The cutting motor of a robotic mower sits in a round cup that slides up and down to set the cut. Design the part that guides it.

- Datum: the cup's axis and the mounting face on the chassis, which has four 3.5 mm screws from below at (44, ±73) and (-41, ±73) mm.
- Cup: 61.0 mm across. At the highest cut its parallel part spans 29.5 to 88.5 mm above the datum; it travels 35 mm down.
- An 8 mm round boss on the cup's -y side, 83.5 mm up at the highest cut, must keep it from turning and carry it at the lowest.
- A 6 mm motor lead leaves opposite, 36.5 mm up at the highest cut, and travels with the cup.
- Below the face, a rubber bead 2.4 mm thick lies in a chassis bore of 85.4 mm and needs squeezing to 2.0 mm. The seal's web runs inward from the bead, with its top 4.9 mm below the face.
- The pair of screw positions at x = 44 also carries a circuit board 26.5 mm up.
- A blade tip 90 mm out may tilt by 1 mm at most.

Tilt decides this part: it needs a long, close and parallel bore. A moulded bore this deep needs draft, which would leave the cup loose at one end. So I mould a tube in PA6-GF30 with six inner ribs, and then bore only their crests parallel. That removes little material.

The bore is 61.24 mm, 0.12 mm of play a side. About 57 mm of cup is guided at both ends of the travel, so the tip tilts 0.24 / 57 × 90 = 0.4 mm. Damp nylon grows, which widens the bore; the cup won't seize, but tilt must be measured damp.

An 8.5 mm slot keys the boss, and its rounded foot carries the cup at the lowest cut. A 10 mm slot opposite passes the lead.

An 81.4 mm spigot squeezes the bead radially, so the screws carry no sealing load. Four ribbed arms reach the screws, and two end in posts for the board.

The part in FreeCAD (millimetres):

```python
"""Cup guide. The origin lies on the cup's axis, 99.5 mm below the mounting face.
DISC_X and the screw places count x from the mower's rear axle."""

import math
import FreeCAD as App
import Part
from FreeCAD import Vector

SIDES = (-1, 1)
LEAST_DRAFT, PIN_DRAFT = 0.6, 0.55
WALL, THIN_WALL = 3.0, 2.5
PILOT = 2.8
BOSS = 7.5
FLOOR = 90
MAIN_Z = 126
MAIN_SCREWS = [(-86, 73), (45, 38)]
DISC_X, CUT_HIGH, CUT_LOW = -130, 60, 25
STROKE = CUT_HIGH - CUT_LOW
CUP_R = 30.5
RIDER_Z = 183
GUIDE_SEAT, GUIDE_TOP, GUIDE_SCREWS = 99.5, 188, [(-86, 73), (-171, 73)]
GUIDE_RIBS, GUIDE_PLAY, GUIDE_STOCK = 6, 0.12, 0.92  # the stock is what the ribs' draft leaves at their foot
GLAND_R = 42.7
GLAND_W = 2
GLAND_WEB = 1.6
UP = Vector(0, 0, 1)


def slope(degrees):
    return math.tan(math.radians(degrees))


def outline(points):
    """A closed wire through the points."""
    return Part.makePolygon(points + points[:1])


def peg(x, y, d, z0, z1, draft):
    """A round boss or core pin, d across at z0, which narrows by the draft toward z1."""
    height = abs(z1 - z0)
    return Part.makeCone(d / 2, d / 2 - height * slope(draft), height, Vector(x, y, z0), UP * math.copysign(1, z1 - z0))


def pilot(x, y, z0, z1, d=PILOT):
    """The cored hole for a thread-forming screw, with its mouth at z0."""
    return peg(x, y, d, z0, z1, PIN_DRAFT)


def rib(a, b, thickness, z0, z1, draft=LEAST_DRAFT):
    """A straight rib from a to b, with its root at z0."""
    along = (b - a).normalize()
    across = Vector(-along.y, along.x, 0)
    wires = []
    for z, inset in ((z0, 0), (z1, abs(z1 - z0) * slope(draft))):
        start, end = a + along * inset + UP * z, b - along * inset + UP * z
        half = across * (thickness / 2 - inset)
        wires.append(outline([start - half, end - half, end + half, start + half]))
    return Part.makeLoft(wires, True, True)


def lug(a, b, width, z0, z1):
    """A flat lug from a to b, with a round end about b."""
    along = (b - a).normalize() * (width / 2)
    across = Vector(-along.y, along.x, 0)
    a, b = a + UP * z0, b + UP * z0
    edges = [
        Part.LineSegment(a - across, b - across).toShape(),
        Part.Arc(b - across, b + along, b + across).toShape(),
        Part.LineSegment(b + across, a + across).toShape(),
        Part.LineSegment(a + across, a - across).toShape(),
    ]
    return Part.Face(Part.Wire(edges)).extrude(UP * (z1 - z0))


def slot_cut(half, foot, radius, side, reach=45):
    wide, y = half + (200 - foot) * slope(0.5), side * 20
    profile = outline([Vector(-half, y, foot), Vector(half, y, foot), Vector(wide, y, 200), Vector(-wide, y, 200)])
    slot = Part.Face(profile).extrude(Vector(0, side * (reach - 20), 0))
    if radius:
        corners = [e for e in slot.Edges
                   if abs(e.CenterOfMass.z - foot) < 1e-4 and abs(abs(e.CenterOfMass.x) - half) < 1e-4]
        slot = slot.makeFillet(radius, corners)
    return slot


plate, foot, spigot, land, bore = GUIDE_SEAT + THIN_WALL, FLOOR + WALL + GLAND_WEB, GLAND_R - GLAND_W, CUP_R + GUIDE_PLAY, CUP_R + 0.6
section = [(bore + 2.8, foot), (spigot - 0.5, foot), (spigot, foot + 0.8), (spigot, GUIDE_SEAT), (GLAND_R + 1.5, GUIDE_SEAT), (GLAND_R + 1.5, plate), (spigot - 2.3, plate),
           (spigot - 2.5, foot + 3), (bore + 3.9, foot + 3), (bore + 3, GUIDE_TOP), (bore + 0.9, GUIDE_TOP), (bore, foot + 1.2), (bore + 2.3, foot + 1.2)]
guide = Part.Face(outline([Vector(r, 0, z) for r, z in section])).revolve(Vector(0, 0, 0), UP, 360)

# the ribs on which the cup slides are moulded with draft; their crests are then bored parallel
levels = ((foot + 1.2, land - GUIDE_STOCK, 1.9), (GUIDE_TOP - 2.5, land - 0.1, 1), (GUIDE_TOP, bore + 0.7, 0.95))
slide = Part.makeLoft([outline([Vector(crest, -half, z), Vector(bore + 1.5, -half, z), Vector(bore + 1.5, half, z), Vector(crest, half, z)])
                       for z, crest, half in levels], True, True)
guide = guide.fuse([slide.rotated(Vector(0, 0, 0), UP, 360 * k / GUIDE_RIBS) for k in range(GUIDE_RIBS)]).removeSplitter()
guide = guide.cut(Part.makeCylinder(land, GUIDE_TOP - foot, Vector(0, 0, foot))).removeSplitter()

for x, y in GUIDE_SCREWS:
    top = MAIN_Z if (x, y) in MAIN_SCREWS else GUIDE_SEAT + 14
    for side in SIDES:
        at = Vector(x - DISC_X, side * y, 0)
        root, rim = (at * (r / at.Length) for r in (bore + 2, spigot - 1))
        guide = guide.fuse(lug(rim, at, 15, GUIDE_SEAT, plate)).removeSplitter()
        guide = guide.fuse([
            rib(root, rim, 2.35, foot + 2, plate),
            rib(root, at, 2.2, plate - 1, GUIDE_SEAT + 12),
            peg(at.x, at.y, BOSS, top, plate - 1, -LEAST_DRAFT),
        ]).removeSplitter()
        guide = guide.cut(pilot(at.x, at.y, GUIDE_SEAT, GUIDE_SEAT + 12))
        if top == MAIN_Z:
            guide = guide.cut(pilot(at.x, at.y, top, top - 13))

# one slot keys the cup and carries it at the lowest cut, the other passes the motor's lead
guide = guide.cut(slot_cut(4.25, RIDER_Z - STROKE - 4, 4.2, -1))
guide = guide.cut(slot_cut(5, foot + 3, 0, 1, bore + 5.5))

result = guide.removeSplitter()
Part.show(result)
```
